- Floor of a small racing quadcopter. It joins four arms and carries the cage, camera and a tail circuit board.
- Datum: craft centre, x sideways, nose toward -y, mm.
- Arms lie on top, under a 1.2 mm clamp plate of aluminium 7075. M3 bolts come down through both at (±7.2, ±5.4) and (±24, ±18) and must find their threads here. M3 screws pass up at (±15.25, ±15.25).
- Cage posts, M3: (±14, ±26) and (±14, ±66).
- Two upright camera cheeks, each with tabs 5 long, 2 thick and 2 deep, at x ±14, y -55 and -35.
- Circuit board, M2: (±14.8, 34.5) and (±14.8, 57.5). Live joints hang just above the plate.
- A hard landing pulls about 490 N up at one outer bolt and presses 390 N down at the inner one.
- The camera lens reaches y -69; this plate should hit first.
- At most 18 g. Wet grass. 2,000 a year.

Live joints close above the plate ask for an insulator, and 18 g asks for a light one. Phenolic laminate, 2 mm thick and routed from sheet, gives both and needs no tooling.

The outline is 36 mm wide at nose and tail and swells to about 60 mm round the outer bolts. The nose ends 74 mm ahead, 5 mm past the lens. Windows take out material between the posts, and the plate comes to about 15 g.

The eight arm bolts get 4.2 mm holes for knurled nuts pressed in from below. A nut flange of 5.6 mm puts 490 N on 10.8 mm², or 45 MPa. Other M3 holes are 3.2 mm and M2 holes 2.2 mm. The cheek slots have round ends for the cutter, and are long enough to give square tabs 0.25 mm of play both ways.

The landing load bends the joint by 490 N × 21 mm, or 10.3 N·m, at the inner bolt. Alone, this plate would see about 230 MPa across its 68 mm of net width, and break. The clamp plate over the arms is stiffer and takes about two thirds, if the laminate's modulus is 7 GPa. That leaves an estimated 80 MPa here, against about 100 for a short blow. That needs a test.

CAD program (build123d, mm):

```python
"""Main plate."""

import math
from build123d import *

CORNERS = {"front left": (1, -1), "front right": (-1, -1), "rear right": (-1, 1), "rear left": (1, 1)}
PLATE_T = 2
BODY_HALF = 18
STANDOFF_X, STANDOFF_MID, STANDOFF_END = 14, 26, 66
STANDOFFS = [(side * STANDOFF_X, y) for y in (-STANDOFF_END, -STANDOFF_MID, STANDOFF_MID, STANDOFF_END) for side in (1, -1)]
STACK = 30.5  # standard M3 flight controller square
INNER_BOLT, STACK_BOLT, OUTER_BOLT = (7.2, 5.4), (STACK / 2, STACK / 2), (24, 18)
M3_CLEAR, M2_CLEAR = 3.2, 2.2
MAIN_EDGE = [(0, -74.5, 25), (BODY_HALF, -71.5, 4), (BODY_HALF, -40, 40), (31, -16, 6), (23.5, 0, 22), (31, 16, 6), (BODY_HALF, 40, 40), (BODY_HALF, 69, 4), (0, 72.5, 30)]
MAIN_MID_WINDOWS = [[(0, -50.5, 2), (9.5, -64, 2.5)], [(0, 48.5, 2), (9, 63.5, 2)], [(0, 41, 2), (8, 29.5, 2)], [(4.5, -37, 2), (8, -27.5, 2)]]
MAIN_SIDE_WINDOWS = [[(3.5, -46.5, 4), (11.3, -57, 1.5), (11.3, -36, 1.5)], [(3.3, 45, 4), (11.7, 31, 1.2), (11.7, 59.5, 1.2)]]
TAB_YS = (-55, -35)
TAB_L = 5
TAB_PLAY = 0.25
PRESS_NUT_SHANK = 4.2
POWER_STUDS = [(side * 14.8, y) for y in (34.5, 57.5) for side in (1, -1)]


def four(x, y):
    return [(sx * x, sy * y) for sx, sy in CORNERS.values()]


def both_halves(half):
    return half + [(-x, y, r) for x, y, r in reversed(half) if x]


def outline(corners):
    """A face through corners (x, y, radius), each rounded by its radius."""
    with BuildSketch(mode=Mode.PRIVATE) as sketch:
        with BuildLine():
            bends = []
            for before, (x, y, radius), after in zip(corners[-1:] + corners, corners, corners[1:] + corners):
                corner = Vector(x, y)
                a, b = ((Vector(p[:2]) - corner).normalized() for p in (before, after))
                half = math.radians(a.get_angle(b)) / 2
                leg = radius / math.tan(half)
                bends.append((corner + a * leg, corner + b * leg))
                if radius:
                    ThreePointArc(corner + a * leg, corner + (a + b).normalized() * (radius / math.sin(half) - radius), corner + b * leg)
            for (_, start), (end, _) in zip(bends, bends[1:] + bends):
                Line(start, end)
        make_face()
    face = sketch.face()
    return face if face.normal_at().Z > 0 else -face


def windows(middle, sides):
    return [outline(both_halves(w)) for w in middle] + [outline([(side * x, y, r) for x, y, r in w]) for w in sides for side in (1, -1)]


def tab_slots():
    """Round-ended slots that leave the square tabs the same play along as across."""
    width = PLATE_T + TAB_PLAY
    with BuildSketch(mode=Mode.PRIVATE) as slots:
        with Locations([(side * STANDOFF_X, y) for side in (1, -1) for y in TAB_YS]):
            SlotCenterToCenter(TAB_L + TAB_PLAY - math.sqrt(width**2 - PLATE_T**2), width, rotation=90)
    return slots.sketch


with BuildPart() as plate:
    with BuildSketch():
        add(outline(both_halves(MAIN_EDGE)))
        add(windows(MAIN_MID_WINDOWS, MAIN_SIDE_WINDOWS), mode=Mode.SUBTRACT)
        add(tab_slots(), mode=Mode.SUBTRACT)
        with Locations(STANDOFFS + four(*STACK_BOLT)):
            Circle(M3_CLEAR / 2, mode=Mode.SUBTRACT)
        with Locations(four(*INNER_BOLT) + four(*OUTER_BOLT)):
            Circle(PRESS_NUT_SHANK / 2, mode=Mode.SUBTRACT)
        with Locations(POWER_STUDS):
            Circle(M2_CLEAR / 2, mode=Mode.SUBTRACT)
    extrude(amount=PLATE_T)

result = plate.part
```
